Under the deck of a coil winder, one stepping motor turns three upright shafts through gears, and this housing carries those shafts. Measured from the motor's axis, the shafts stand 20 mm out at 30°, 150° and 270°. Each runs in a sintered bush 10 outside and 16 long, at up to 180 rpm. The gears hang below the bushes and need a room 62 across and 15.1 deep. The motor's plate closes the bottom with a flange 96 across and a spigot 75.96 across, 1.76 high. Three M5 screws at radius 42, at 90°, 210° and 330°, pass up through plate and housing into the deck. Grease comes through the deck at radius 10, at 210°. A jammed shaft can load its bush with 130 N. The yearly need is 200.

Everything here lies round one axis, so the case is a turned drum of 6061, 96 across to match the motor plate and 35 high. Its roof is 16 thick, the full length of the bushes. At 130 N that gives 130/(6 × 16) = 1.4 MPa on average on a 6 mm shaft.

The gear room is 72 across and 19 deep, which leaves 5 mm round the gears. At its mouth a register 76 across and 2.5 deep centres the motor plate, and so keeps the pinion midway between its three gears. It is turned with the bore. The three bush seats are reamed in one set-up, 0.02 under size for a press fit.

Three 5.5 holes run the whole height through the 12 mm wall, so that the same screws hold plate and case. A 3 mm hole in the roof drops grease straight on the pinion's teeth.

The model, in CadQuery:

```python
"""Gear case."""

import math
import cadquery as cq


def polar(length, angle, start=(0, 0)):
    return (start[0] + length * math.cos(math.radians(angle)), start[1] + length * math.sin(math.radians(angle)))


PIN_PRESS = 0.02
EDGE = 0.3
CLEAR = {3: 3.4, 4: 4.5, 5: 5.5, 6: 6.6, 8: 9, 10: 11}
CORE_OD = 30
GRIP_D = 10
GRIP_ANGLES = (270, 30, 150)  # front, right, left
GRIP_R = (CORE_OD + GRIP_D) / 2
SPINDLE_BUSH = (10, 10)
CASE_D, CASE_H, CASE_ROOF, CASE_POCKET = 96, 35, 16, 72
REGISTER_D = 76
REGISTER_DEPTH = 2.5
GREASE_R, GREASE_ANGLE, GREASE_HOLE = GRIP_R / 2, 210, 3  # grease falls on the pinion's teeth
CASE_SCREWS = [polar(42, a) for a in (90, 210, 330)]
FEED_SHAFTS = [polar(GRIP_R, a) for a in GRIP_ANGLES]


def make_gear_case():
    top = cq.Workplane("XY", origin=(0, 0, CASE_H))

    case = cq.Workplane("XY").circle(CASE_D / 2).extrude(CASE_H).edges("%CIRCLE").chamfer(0.5)
    case = case.cut(cq.Workplane("XY").circle(CASE_POCKET / 2).extrude(CASE_H - CASE_ROOF))
    case = case.cut(cq.Workplane("XY").circle(REGISTER_D / 2).extrude(REGISTER_DEPTH))
    case = case.faces("<Z").edges(cq.selectors.RadiusNthSelector(0)).chamfer(EDGE)
    case = case.copyWorkplane(top).pushPoints(FEED_SHAFTS).hole(SPINDLE_BUSH[0] - PIN_PRESS)
    case = case.faces(">Z").edges(cq.selectors.RadiusNthSelector(0)).chamfer(EDGE)
    case = case.copyWorkplane(top).pushPoints(CASE_SCREWS).hole(CLEAR[5])
    case = case.copyWorkplane(top).pushPoints([polar(GREASE_R, GREASE_ANGLE)]).hole(GREASE_HOLE)
    return case


result = make_gear_case()
```
